Each of a motor's twelve stator teeth needs an insulator that carries its coil, which makes 96,000 a year. Measured from the motor's axis, a tooth is 5.8 mm wide and 52.5 mm long and is free from radius 22.4 to 32.7 mm, where a yoke closes over it from the front after winding. The next tooth stands at 30°, with a 0.25 mm separator halfway. The coil has 20 turns of wire, 1.04 mm over its enamel. Its ends leave rearward 32.3 mm out along the tooth, 4.3 mm to one side of the tooth's middle and 6.1 mm to the other. There they pass through a 1.6 mm circuit board, and stand 0.8 mm out of it. The board rests 6 mm behind the stack and has a 1.9 mm locating hole at radius 32.7 mm, 0.9 mm off the tooth's middle toward the second end. The winding may reach 135 °C, and the part is later soldered near and dipped in varnish.

At 135 °C, next to soldering, thin walls must stay stiff, so the material is PPS with 40% glass. At 96,000 a year it is moulded, with slides for the winding space and the wire slots.

- **Core.** It is 7.6 mm wide with walls of at least 0.7 mm, so little slot is lost to plastic. R1.2 corners spare the enamel.
- **Flanges.** They are 0.8 mm thick and leave 8.5 mm between them, room for eight wires side by side. They reach out to the separator, less 0.08 mm of play.
- **Wire ends.** Two posts at the rear have slots 1 mm wide, which pinch the 1.04 mm wire and hold it where the board's holes will be.
- **Board.** A third post carries a 1.8 mm peg. At 2.8 mm long it stands ahead of the wire ends, so it finds the board first and guides them in.

The part in CadQuery (millimetres):

```python
"""Bobbin."""

import math
import cadquery as cq

LEAD_IN = 0.5
LAMINATION_T, LAYERS = 0.35, 150
STACK_L = LAMINATION_T * LAYERS
TEETH = 12
TOOTH_W = 5.8
TOOTH_ROOT = 22.4
BOBBIN_L, BOBBIN_WALL, BOBBIN_PLAY, BOBBIN_REAR = 10.1, 0.8, 0.08, 6  # the circuit board lies on the rear ends, 2 clear of the end turns
INNER_FLANGE_FRONT, OUTER_FLANGE_FRONT = 4.5, 6.5
BOBBIN_CORE_W, BOBBIN_CORNER_R, PLASTIC_R, PLASTIC_DRAFT = 7.6, 1.2, 0.3, 0.6
WIRE_PITCH = 1.04
WINDING = (range(14, -1, -2), range(1, 14, 2), range(14, 3, -2))  # places of each layer in half pitches, in the order wound: 20 turns, nested; each steps on to the next place, so they take 21
TAIL_X = 32.3
START_JOG = (0.4, 2)
WIRE_POST_W, WIRE_POST_T, WIRE_POST_FROM, WIRE_SLOT_W, WIRE_SLOT_FROM = 2.8, 2, 0.4, 1, (0.1, 2.4)  # a slot pinches the enamelled wire
PEG = (32.7, -0.9)
PEG_D = 1.8
PEG_L = 2.8
SEPARATOR_T = 0.25


def slope(angle):
    return math.tan(math.radians(angle))


WIRE_FROM, LAYER_STEP = TOOTH_ROOT + BOBBIN_L / 2 - WINDING[0][0] * WIRE_PITCH / 4, WIRE_PITCH * math.cos(math.radians(30))
TURNS = [(WIRE_FROM + place * WIRE_PITCH / 2, (BOBBIN_CORE_W + WIRE_PITCH) / 2 + layer * LAYER_STEP, layer) for layer, places in enumerate(WINDING) for place in places]
COIL_START, COIL_FINISH = (TAIL_X, TURNS[0][1]), (TAIL_X, -TURNS[-1][1])


def flange_half_width(radius):
    """A bobbin's flange reaches to the phase separator."""
    return radius * slope(180 / TEETH) - SEPARATOR_T / 2 - BOBBIN_PLAY


def bobbin_body():
    """The bobbin without its wire slots. X runs out along the tooth, from the motor's axis; Z = 0 is the middle of the stack, and the rear is toward -Z."""
    outer, window = TOOTH_ROOT + BOBBIN_L, TOOTH_W + 2 * BOBBIN_PLAY
    rear = -STACK_L / 2 - BOBBIN_REAR
    bobbin = (
        cq.Workplane("YZ", origin=(TOOTH_ROOT, 0, 0))
        .rect(BOBBIN_CORE_W, STACK_L + 2 * BOBBIN_CORNER_R)
        .extrude(BOBBIN_L)
        .edges("|X")
        .fillet(BOBBIN_CORNER_R)
    )
    for face, way, radius, front in ((TOOTH_ROOT, 1, TOOTH_ROOT, INNER_FLANGE_FRONT), (outer, -1, outer - BOBBIN_WALL, OUTER_FLANGE_FRONT)):
        half = flange_half_width(radius)
        edge, ridge = face + way * BOBBIN_WALL, face + way * (BOBBIN_WALL + half * slope(PLASTIC_DRAFT))
        flange = (
            cq.Workplane("XY", origin=(0, 0, rear))
            .polyline([(face, -half), (face, half), (edge, half), (ridge, 0), (edge, -half)])
            .close()
            .extrude(BOBBIN_REAR + STACK_L + front)
        )
        bobbin = bobbin.union(flange)

    def at_core_end(edge):
        center = edge.Center()
        return (
            abs(center.y) < BOBBIN_CORE_W / 2 + 0.01
            and abs(center.z) < STACK_L / 2 + BOBBIN_CORNER_R + 0.01
            and BOBBIN_L / 4 < abs(center.x - TOOTH_ROOT - BOBBIN_L / 2) < BOBBIN_L / 2 - BOBBIN_WALL / 2
        )

    bobbin = bobbin.edges().filter(at_core_end).fillet(PLASTIC_R)

    def window_sketch(growth):
        return (
            cq.Sketch()
            .rect(STACK_L + 2 * (PLASTIC_R + growth), window + 2 * growth)
            .vertices()
            .fillet(PLASTIC_R + growth)
        )

    opening = (
        cq.Workplane("ZY", origin=(outer, 0, 0))
        .placeSketch(
            window_sketch(0),
            window_sketch(BOBBIN_L * slope(PLASTIC_DRAFT)).moved(cq.Location(cq.Vector(0, 0, BOBBIN_L))),
        )
        .loft()
    )
    bobbin = bobbin.cut(opening)
    # Three posts stand outside the winding space and carry the circuit board: one for each wire end, and one with the peg
    post_h = BOBBIN_REAR - WIRE_POST_FROM
    posts = (
        cq.Workplane("YZ", origin=(outer, 0, 0))
        .pushPoints([(y, rear + post_h / 2) for _, y in (COIL_START, PEG, COIL_FINISH)])
        .rect(WIRE_POST_W, post_h)
        .extrude(WIRE_POST_T - BOBBIN_WALL)
    )
    tip_r = PEG_D / 2 - PEG_L * slope(PLASTIC_DRAFT)
    peg = (
        cq.Workplane("XZ", origin=(*PEG, rear))
        .polyline([
            (0, 0),
            (PEG_D / 2, 0),
            (tip_r + LEAD_IN * slope(PLASTIC_DRAFT), LEAD_IN - PEG_L),
            (tip_r - LEAD_IN, -PEG_L),
            (0, -PEG_L),
        ])
        .close()
        .revolve(360, (0, 0, 0), (0, 1, 0))
    )
    return bobbin.union(posts).union(peg)


mouth, back = TOOTH_ROOT + BOBBIN_L - BOBBIN_WALL - 0.1, TAIL_X + WIRE_SLOT_W / 2
bobbin = bobbin_body()
for (_, y), start in zip((COIL_START, COIL_FINISH), WIRE_SLOT_FROM):
    ramp = [(mouth, start), (back, start + START_JOG[1] - START_JOG[0]), (back, BOBBIN_REAR), (mouth, BOBBIN_REAR)]
    slot = (
        cq.Workplane("XZ", origin=(0, y, 0))
        .polyline([(x, -STACK_L / 2 - behind) for x, behind in ramp])
        .close()
        .extrude(WIRE_SLOT_W / 2, both=True)
    )
    bobbin = bobbin.cut(slot)

result = bobbin
```
